The oil-filled body of an overhead door closer, screwed to the door leaf. Origin: where the shaft axis (y) crosses the cylinder axis (x); z points away from the door. Sizes in mm.
- Door face at z −18.5; four M5 screws, x −121 and 16, y ±20.5.
- Piston 27.97 diameter: rear face at x −19, stops after 30 travel.
- Springs 26.4 outside, seated at x −134.
- End plug M30×1: 32.8 flange, seated at x 69.
- Two bearing housings M22×1: 24.97 flanges, seated at y ±23.5.
- Valves M8×0.75, 8.9 heads, closing on 6 mm edges 21.8 below the head: two from the plug's end at y 20.5, z ±9; one from the front at x −84, y −20.5.
- Ports at x: latch 54 to 42, sweep 49 to 22, free outlet −36.5, return −13.
- Sliding cover 1.5 thick, 52 wide; a ramped rib under it, 4.8 long and 1.2 high, clicks into the body at x −130, y 0.
- 80 bar.
- Envelope 235 × 62 × 45.
- 100,000 a year.

Oil at 80 bar wants metal without pores, and the body is the same section along its whole length. I extrude it in 6061-T6, which brings the 4 mm return gallery and the dovetail lips for the cover. Drilled, that gallery would be 52 diameters deep.

The cylinder is fine-bored to 28 mm, late in the sequence. Behind it the spring room is 27 mm, and the cone between the two stops the piston. The bore is blind, so the far end stays plain. Above and below the cylinder 4.5 mm of metal remains, and 3 mm at the plug's O-ring: 8 × 15.5/3 = 41 MPa.

Each bearing flange sits in a 25 mm H7 recess, because a thread alone would not centre the shaft. Apart from the valve bores, every oil drilling starts from an outside face, with a straight mouth for a driven ball. Two lugs staked over each valve's mouth keep the valve from being screwed out.

The part in CadQuery (millimetres):

```python
"""Housing. x = 0 is the middle of its length and z = 0 the door face, so the brief's origin lies at x 33, z 18.5."""

import cadquery as cq
from math import radians, tan

LENGTH, WIDTH, HEIGHT, EDGE_R = 210, 55, 38.5, 0.5
END, SIDE = LENGTH / 2, WIDTH / 2
PLATE_T = 1.5
LIP_Y = 25.5
DOVETAIL = 1.1
DECK = HEIGHT - PLATE_T
SHAFT_X, AXIS_Z = 33, 18.5
BORE, BORE_END = 28, -16  # fine-bored to H7; the cone at its end stops the piston
SPRING_BORE, SPRING_SEAT = 27, -101  # blind, so that the end face is plain
BORE_STEP, BORE_LEAD_IN = (BORE - SPRING_BORE) / 2, 2
FIXINGS = [(x, y) for x in (-88, 49) for y in (-20.5, 20.5)]
FIXING_D, FIXING_HEAD, FIXING_SINK = 5.5, 9.8, 5.5  # for M5 screws ISO 4762 or 7045, or 5 mm pan-head wood screws
CATCH_X = -97
CATCH_D = 5
FINE = 1
FLANGE_T = 3
RECESS = 3
NECK_L = 2.5
PLUG_M = 30
PLUG_SEAT, PLUG_TAPPED, PLUG_CORED = END - FLANGE_T, 11, 13
GLAND_M = 22
GLAND_SEAT = 23.5
GLAND_TAPPED_TO = 5
VALVE_M = 8
VALVE_BORE = 9
VALVE_CORE = 7.2
VALVE_SEAT = 6
VALVE_LEAD_IN = 0.4
VALVE_BORED, VALVE_TAPPED, VALVE_CORED = 8.5, 16.5, 24.5  # depths
VALVE_Y = 20.5
LATCH_Z = AXIS_Z + 9
SWEEP_Z = AXIS_Z - 9
STAKE_D, STAKE_T, STAKE_REACH = 2.4, 0.8, 0.9  # two lugs are punched over each mouth, so that no valve comes out
PORT_D, PORT_L = 2, 18
SEAL_BALL, GALLERY_BALL, INLET_BALL, BALL_GRIP, BALL_SEAT_L = 3, 4.5, 5, 0.2, 2.8
DRILLING_D = SEAL_BALL - BALL_GRIP  # balls are driven in flush
LATCH_IN, LATCH_OUT = 87, 75
SWEEP_IN, SWEEP_OUT = 82, 55
BACKCHECK_Z = 17
BACKCHECK_X, GALLERY_Y, GALLERY_Z, GALLERY_D = -51, -14, 4.5, 4  # the gallery is extruded; it returns oil from the spring room to the pinion room
FREE_X, RETURN_X, RISER_Y, RISER_L = -3.5, 20, -12.5, 15  # the piston's rear head covers the free port 1.7 mm before the backcheck bites, as the air left in the oil is squeezed first
ORIGIN, DOWN = cq.Vector(0, 0, 0), cq.Vector(0, 0, -1)
POINT = tan(radians(31))  # a drill's point rises this much for each mm of radius


def mouth(at, out):
    """A place on a face; its z points out of the metal."""
    return cq.Location(cq.Plane(at, normal=out))


def drill(d, depth):
    """A drilled hole with its point, from z = 0 down."""
    return (
        cq.Workplane("XZ")
        .polyline([(0, 0), (0, -depth - POINT * d / 2), (d / 2, -depth), (d / 2, 0)])
        .close()
        .revolve(360, (0, 0, 0), (0, 1, 0))
        .val()
    )


VALVES = {
    "latch": (mouth((END, VALVE_Y, LATCH_Z), (1, 0, 0)), END - LATCH_OUT),
    "sweep": (mouth((END, VALVE_Y, SWEEP_Z), (1, 0, 0)), END - SWEEP_OUT),
    "backcheck": (mouth((BACKCHECK_X, -VALVE_Y, DECK), (0, 0, 1)), DECK - GALLERY_Z),
}
GALLERY_ENDS = [(mouth((s * END, GALLERY_Y, GALLERY_Z), (s, 0, 0)), [(GALLERY_BALL - BALL_GRIP, GALLERY_BALL + 1)]) for s in (-1, 1)]
INLET = mouth((BACKCHECK_X, SIDE, BACKCHECK_Z), (0, 1, 0)), [(INLET_BALL - BALL_GRIP, SIDE + VALVE_Y - VALVE_CORE / 2)]  # across the spring room
DRILLINGS = [
    (mouth((BACKCHECK_X, -SIDE, GALLERY_Z), (0, -1, 0)), [(DRILLING_D, SIDE + GALLERY_Y)]),
    *[(mouth((x, RISER_Y, 0), (0, 0, -1)), [(DRILLING_D, GALLERY_Z + 1), (PORT_D, RISER_L)]) for x in (FREE_X, RETURN_X)],
    *[(mouth((x, SIDE, z), (0, 1, 0)), [(DRILLING_D, BALL_SEAT_L), (PORT_D, PORT_L)])
      for x, z in ((LATCH_IN, LATCH_Z), (LATCH_OUT, LATCH_Z), (SWEEP_IN, SWEEP_Z), (SWEEP_OUT, SWEEP_Z))],
]
CYLINDER = [(PLUG_M - FINE, PLUG_SEAT - PLUG_CORED), (BORE, PLUG_SEAT - PLUG_CORED - BORE_LEAD_IN), (BORE, BORE_END + BORE_STEP), (SPRING_BORE, BORE_END)]
PLUG_AT = mouth((PLUG_SEAT, 0, AXIS_Z), (1, 0, 0))
GLANDS_AT = [mouth((SHAFT_X, s * GLAND_SEAT, AXIS_Z), (0, s, 0)) for s in (1, -1)]


def housing_section():
    """The extrusion, with the oil gallery and a dovetail groove for the front plate."""
    groove = [(-LIP_Y - DOVETAIL, DECK), (LIP_Y + DOVETAIL, DECK), (LIP_Y, HEIGHT), (-LIP_Y, HEIGHT)]
    return (
        cq.Sketch()
        .push([(0, HEIGHT / 2)])
        .rect(WIDTH, HEIGHT)
        .reset()
        .vertices()
        .fillet(EDGE_R)
        .reset()
        .polygon(groove + groove[:1], mode="s")
        .push([(GALLERY_Y, GALLERY_Z)])
        .circle(GALLERY_D / 2, mode="s")
        .reset()
    )


def seat_for(thread, above, tapped):
    """The hole for a screwed-in piece: flange recess, O-ring bore with a lead-in, thread."""
    r = thread / 2
    return (
        cq.Workplane("XZ")
        .polyline([(0, above), (0, -tapped), (r, -tapped), (r, -NECK_L), (r + 0.5, -NECK_L), (r + 0.5, -0.5), (r + 0.8, 0), (r + RECESS / 2, 0), (r + RECESS / 2, above)])
        .close()
        .revolve(360, (0, 0, 0), (0, 1, 0))
        .val()
    )


def machined_housing():
    housing = cq.Workplane("YZ").workplane(offset=-END).placeSketch(housing_section()).extrude(LENGTH)
    bore = (
        cq.Workplane("XY", origin=(0, 0, AXIS_Z))
        .polyline([
            (PLUG_SEAT, 0), (SPRING_SEAT, 0), (SPRING_SEAT, SPRING_BORE / 2),
            *[(x, d / 2) for d, x in CYLINDER[::-1]],
            (PLUG_SEAT, (PLUG_M - FINE) / 2),
        ])
        .close()
        .revolve(360, (0, 0, 0), (1, 0, 0))
    )
    housing = housing.cut(bore).cut(seat_for(PLUG_M, FLANGE_T, PLUG_TAPPED).moved(PLUG_AT))
    for place in GLANDS_AT:
        housing = housing.cut(seat_for(GLAND_M, SIDE - GLAND_SEAT, GLAND_SEAT - GLAND_TAPPED_TO).moved(place))
    for place, depth in VALVES.values():
        for d, deep in (VALVE_BORE, VALVE_BORED), (VALVE_CORE, VALVE_CORED), (VALVE_SEAT, depth):
            housing = housing.cut(drill(d, deep).moved(place))
        thread = cq.Solid.makeCylinder(VALVE_M / 2, VALVE_TAPPED, ORIGIN, DOWN)
        lead_in = cq.Solid.makeCone(VALVE_BORE / 2 + VALVE_LEAD_IN, VALVE_BORE / 2, VALVE_LEAD_IN, ORIGIN, DOWN)
        housing = housing.cut(thread.moved(place)).cut(lead_in.moved(place))
    for place, steps in *GALLERY_ENDS, INLET, *DRILLINGS:
        for d, depth in steps:
            housing = housing.cut(drill(d, depth).moved(place))
    housing = (
        housing.copyWorkplane(cq.Workplane("XY", origin=(0, 0, DECK)))
        .pushPoints(FIXINGS)
        .cboreHole(FIXING_D, FIXING_HEAD, FIXING_SINK)
    )
    return housing.cut(cq.Solid.makeCone(CATCH_D / 2, 0, CATCH_D / 2, cq.Vector(CATCH_X, 0, DECK), DOWN))


lug = (VALVE_BORE + STAKE_D) / 2 - STAKE_REACH
housing = machined_housing()
for place, _ in VALVES.values():
    for s in (1, -1):
        stake = cq.Solid.makeCylinder(STAKE_D / 2, STAKE_T, cq.Vector(s * lug, 0, 0), DOWN)
        housing = housing.union(stake.moved(place))
    for s in (1, -1):  # the punch's marks
        mark = cq.Solid.makeCone(STAKE_D / 2, 0, STAKE_D / 2, cq.Vector(s * (lug + STAKE_D / 2), 0, 0), DOWN)
        housing = housing.cut(mark.moved(place))

result = housing
```
